- Spacer on a hollow spindle, between the inner ring of its rear bearing and a guide flange screwed to the spindle's end.
- Datum: the flange's face. The bearing's inner ring begins 99 mm from it.
- Spindle: 219.95 mm diameter.
- Bearing inner ring: 220 to 236 mm. Its seal lies outside that and must not be touched.
- The flange is 250 mm across.
- The spindle needs about 0.2 mm of end float, whatever the welded frame round it measures.
- It passes up to 9 kN of end thrust and turns with the spindle.
- 20 a year. Greasy and dusty.

The length between the bearings comes out of a welded frame, so no drawing size will give 0.2 mm of float on every machine. This sleeve is the piece that adjusts it. It is a plain turned ring with two flat ends, made 101.8 mm long, and one end is faced to suit at assembly. The nominal gap of 99 mm asks for only 98.8 mm, but facing only shortens it: at that length, a frame that comes out 1 mm short would leave a gap of 100 mm and 1.2 mm of float. The 3 mm of stock serves gaps up to 102 mm. At assembly the sleeve is faced to the measured gap less 0.2 mm, and the bore's chamfer is cut again at that end.

The bore is 220.2 mm, so it slides over the spindle by hand. The outside is 234 mm, 1 mm inside the edge of the bearing's inner ring, so it presses on that ring alone and stays off the seal. The wall left is 6.9 mm. Over that ring's area of about 4,900 mm², 9 kN is under 2 MPa, so S355 needs no hardening. A 1 mm chamfer at each end of the bore leads it on.

The part in OpenSCAD (millimetres):

```openscad
// Spindle sleeve.
// Between the rear guide and the inner ring of the rear bearing; faced at assembly to give the end float.

$fn = 360;

box_rear = -761;
bearing_bore = 220;
rear_ring_l = 40;
spindle_rear = -900;
spindle_collar = 232;
end_float = 0.2;
facing_stock = 3;  // on the length, for a frame that comes out short
chamfer = 1;

module spindle_sleeve() {
    length = box_rear - rear_ring_l - spindle_rear - end_float + facing_stock;
    r_in = bearing_bore / 2 + 0.1;
    r_out = spindle_collar / 2 + 1;

    rotate_extrude()
        polygon([
            [r_in + chamfer, 0],
            [r_out, 0],
            [r_out, length],
            [r_in + chamfer, length],
            [r_in, length - chamfer],
            [r_in, chamfer]
        ]);
}

spindle_sleeve();
```
